- The lower shell of a small indoor rover, closed by a dome that locks with a 30° clockwise turn.
- Datum: centre of the underside; z up, front -y, bearings from the front toward the left.
- Clamped between a plate below and a 123 mm tray inside: M3 screws at (±30, ±37), 10 mm lead openings at (±44, 31).
- Wheels: 43 mm, 19 wide, shoulders rounded at a radius of 4 mm, centres (±91, 31, -8).
- Dome: rim at z 36.4, bore radius 100.9. Its lug tracks reach radius 104 and rise outward at 45° from 1.4 above the rim. Locked lugs lie at 60, 150, 240 (wide, 16°) and 330°, the others 10°.
- Two sprung noses, flanks 45°, reach radius 99.4 at 95.5 and 275.5°.
- Panel units: M16 at 180 and 305°, M12 at 283°.
- Three leads are tied down at 30°.
- Cooling air for 10 W enters at the rear.
- Carries 1.5 kg when lifted by the dome. Printer bed 240 mm; 100 a year.

A bowl suits this job: a small floor between the wheels, and a wide rim for the dome. At 209.4 mm across it fits the bed, so I print it in PETG, floor down. The wall leans 49° from upright and the lugs' undersides 45°, so neither needs support. The slope also clears the tyres by about 6 mm.

The collar has a radius of 100.5 mm, 0.4 less than the dome's bore. Its lugs reach 103.6 and have ramped ends that draw the dome in. A 45° cone, 3.5 mm high above them, centres the dome before it turns.

Each sprung nose drops into a seat behind a ridge. Beyond the ridge a ramp leads into a channel where the nose runs free.

The panel units need flat faces, so the wall carries round pads 4 mm thick, with holes 0.4 mm over the thread. Twenty slots of 3 x 26 mm give about 1,500 mm² for air. A small bridge inside takes the leads' tie.

CAD program (build123d, mm):

```python
"""Base."""

import math
from build123d import *

DOWN = (Align.CENTER, Align.CENTER, Align.MAX)
SIDES = (1, -1)  # left, right
WALL = 3
PLAY = 0.4  # between printed faces that slide
M3_CLEAR = 3.4
AXLE_Y = 31
CHASSIS_BOLTS = [(sx * 30, sy * 37) for sx in SIDES for sy in SIDES]
LEAD_HOLE_X = 44
LEAD_HOLE_D = 10
LEAD_HOLES = [(s * LEAD_HOLE_X, AXLE_Y) for s in SIDES]
BASE_D, BASE_H, BASE_SLOPE = 209.4, 41.5, 49
GUIDE_H, GUIDE_LAND = 3.5, 1  # a cone at 45 degrees above the lugs centres the dome
COLLAR_R, SEAT_H = 100.5, 36.4
RIM_LAND = 0.6  # blunts the bowl's edge
LOCK_TURN = 30
LUGS = [(60, 10), (150, 10), (240, 16), (330, 10)]  # bearing and span; the wide one keys the dome
LUG_FOOT, LUG_OUT, LUG_RAMP, LUG_RISE = 1.4, 3.1, 2.5, 0.8
DETENTS = {"left detent": 90, "right detent": 270}  # opposed, so that side play can't free them; about 3 N m to open
NOSE_TIP, NOSE_BITE, NOSE_AHEAD = 1, 1.1, 5.5  # flanks at 45 degrees
RIDGE_END, RAMP_END = 1.7, 3.6  # degrees past the nose's seat
MARK_BEARING, MARK_L = 180, 8  # the base's tick meets the dome's short one to set it on, and its long one when locked
VENT_BEARINGS, VENTS, VENT_STEP, VENT_W, VENT_L = (142, 218), 10, 4.5, 3, 26  # air comes in here and leaves by the grilles
PANEL_Z, PANEL_T, PANEL_PLAY = 20, 4, 0.4
STOP_BEARING, POWER_BEARING, CHARGE_BEARING = 180, 283, 305
STOP_D = 16
POWER_D = 12
CHARGE_D = 16
GROOVE_W, GROOVE_DEPTH = 1, 0.6
SADDLE_L, SADDLE_W, SADDLE_H, SADDLE_ROOF = 9, 10, 4.4, 2.2
HARNESS_TIE_W = 2.5
HARNESS_TIE_T = 1
BASE_SADDLE_BEARING = 30
BOWL_FLARE = math.tan(math.radians(BASE_SLOPE))
FLOOR_R = BASE_D / 2 - (SEAT_H - RIM_LAND) * BOWL_FLARE


def polar(radius, bearing):
    return radius * math.sin(math.radians(bearing)), -radius * math.cos(math.radians(bearing))


def meridian(bearing):
    """The upright plane through the dome's axis, with x outward at that bearing."""
    return Plane.XZ.rotated((0, 0, bearing - 90))


def on_bowl(bearing, height=PANEL_Z):
    """The plane that touches the bowl's outside there, with z outward and y up the slope."""
    b, t = math.radians(bearing), math.radians(BASE_SLOPE)
    normal = Vector(math.sin(b) * math.cos(t), -math.cos(b) * math.cos(t), -math.sin(t))
    return Plane((*polar(FLOOR_R + height * BOWL_FLARE, bearing), height), x_dir=(math.cos(b), math.sin(b), 0), z_dir=normal)


def inner_face(outside):
    """The wall's inside behind that plane, with z inward and x clockwise."""
    return Plane(outside.origin - outside.z_dir * WALL, x_dir=-outside.x_dir, z_dir=-outside.z_dir)


BASE_SADDLE = inner_face(on_bowl(BASE_SADDLE_BEARING))


def arc_of(points, bearing, span):
    """A section of (radius, height) points, swept about the upright axis from that bearing."""
    with BuildPart() as swept:
        with BuildSketch(meridian(bearing)):
            Polygon(*points, align=None)
        revolve(axis=Axis.Z, revolution_arc=span)
    return swept.part


def nose_outline(grow):
    """A detent's nose, or its seat; x points outward from the collar's face."""
    tip, back = NOSE_TIP / 2, PLAY + 1
    half = [(-NOSE_BITE - grow, tip), (back, tip + back + NOSE_BITE + grow)]
    return half + [(x, -y) for x, y in reversed(half)]


def saddle():
    """A bridge on a wall at z = 0: the leads lie on it along x, and a tie passes under its roof."""
    with BuildPart() as bridge:
        with Locations((0, 0, SADDLE_H)):
            Box(SADDLE_L, SADDLE_W, SADDLE_H + 1, align=DOWN)
        with Locations((0, 0, SADDLE_H - SADDLE_ROOF)):
            Box(HARNESS_TIE_W + 1, SADDLE_W, HARNESS_TIE_T + 0.8, align=DOWN, mode=Mode.SUBTRACT)
    return bridge.part


def lug_section(back):
    """A lug with an underside at 45 degrees, set back toward the collar at its ramp."""
    foot = SEAT_H + LUG_FOOT + back
    tip = COLLAR_R + LUG_OUT - back
    return [(COLLAR_R - 1, foot - 1), (tip, SEAT_H + LUG_FOOT + LUG_OUT), (tip, BASE_H), (COLLAR_R - 1, BASE_H)]


inside_r = FLOOR_R - WALL / math.cos(math.radians(BASE_SLOPE))
bore, top = COLLAR_R - WALL, BASE_H + GUIDE_H
lip = bore - GUIDE_H + GUIDE_LAND
with BuildPart() as base:
    with BuildSketch(meridian(180)):
        Polygon((0, 0), (FLOOR_R, 0), (BASE_D / 2, SEAT_H - RIM_LAND), (BASE_D / 2, SEAT_H), (COLLAR_R, SEAT_H), (COLLAR_R, BASE_H), (COLLAR_R - GUIDE_H, top),
                (lip, top), (lip, top - GUIDE_LAND), (bore, BASE_H), (bore, (bore - inside_r) / BOWL_FLARE), (inside_r + WALL * BOWL_FLARE, WALL), (0, WALL), align=None)
    revolve(axis=Axis.Z)

    for bearing, span in LUGS:
        add(arc_of(lug_section(0), bearing - span / 2, span - LUG_RAMP))
        for back, at in ((0, span / 2 - LUG_RAMP), (LUG_RISE, span / 2)):
            with BuildSketch(meridian(bearing + at)):
                Polygon(*lug_section(back), align=None)
        loft(ruled=True)

    # For each detent a seat, a ridge, a gentle ramp and a channel in which the nose runs free
    deep, clear = COLLAR_R - NOSE_BITE - PLAY, COLLAR_R + 1
    for bearing in DETENTS.values():
        seat = bearing + NOSE_AHEAD
        with BuildSketch(Plane.XY.offset(SEAT_H)):
            with PolarLocations(COLLAR_R, 1, seat - 90):
                Polygon(*reversed(nose_outline(0.1)), align=None)
            Polygon(polar(COLLAR_R, seat + RIDGE_END), polar(clear, seat + RIDGE_END), polar(clear, seat + RAMP_END + 1), polar(deep + 0.5, seat + RAMP_END + 1),
                    polar(deep, seat + RAMP_END), align=None)
        extrude(amount=top - SEAT_H, mode=Mode.SUBTRACT)
        add(arc_of([(deep, SEAT_H), (clear, SEAT_H), (clear, top), (deep, top)], seat + RAMP_END, LOCK_TURN - 2), mode=Mode.SUBTRACT)

    # Flat pads for the buttons and the socket, air inlets, the tick and the harness's saddle
    for bearing, d in ((STOP_BEARING, STOP_D), (POWER_BEARING, POWER_D), (CHARGE_BEARING, CHARGE_D)):
        with Locations(on_bowl(bearing)):
            Cylinder(d / 2 + 4, PANEL_T, align=DOWN)
            Cylinder((d + PANEL_PLAY) / 2, PANEL_T, align=DOWN, mode=Mode.SUBTRACT)
    with BuildSketch(*[on_bowl(middle + (k - (VENTS - 1) / 2) * VENT_STEP) for middle in VENT_BEARINGS for k in range(VENTS)]):
        SlotOverall(VENT_L, VENT_W, rotation=90)
    extrude(amount=WALL + 1, both=True, mode=Mode.SUBTRACT)
    with Locations(on_bowl(MARK_BEARING, SEAT_H - RIM_LAND)):
        Box(GROOVE_W, MARK_L, 2 * GROOVE_DEPTH, align=(Align.CENTER, Align.MAX, Align.CENTER), mode=Mode.SUBTRACT)
    with Locations(BASE_SADDLE):
        add(saddle())

    with Locations((0, 0, WALL)):
        with Locations(*CHASSIS_BOLTS):
            Hole(M3_CLEAR / 2, WALL + 1)
        with Locations(*LEAD_HOLES):
            Hole(LEAD_HOLE_D / 2, WALL + 1)

result = base.part
```
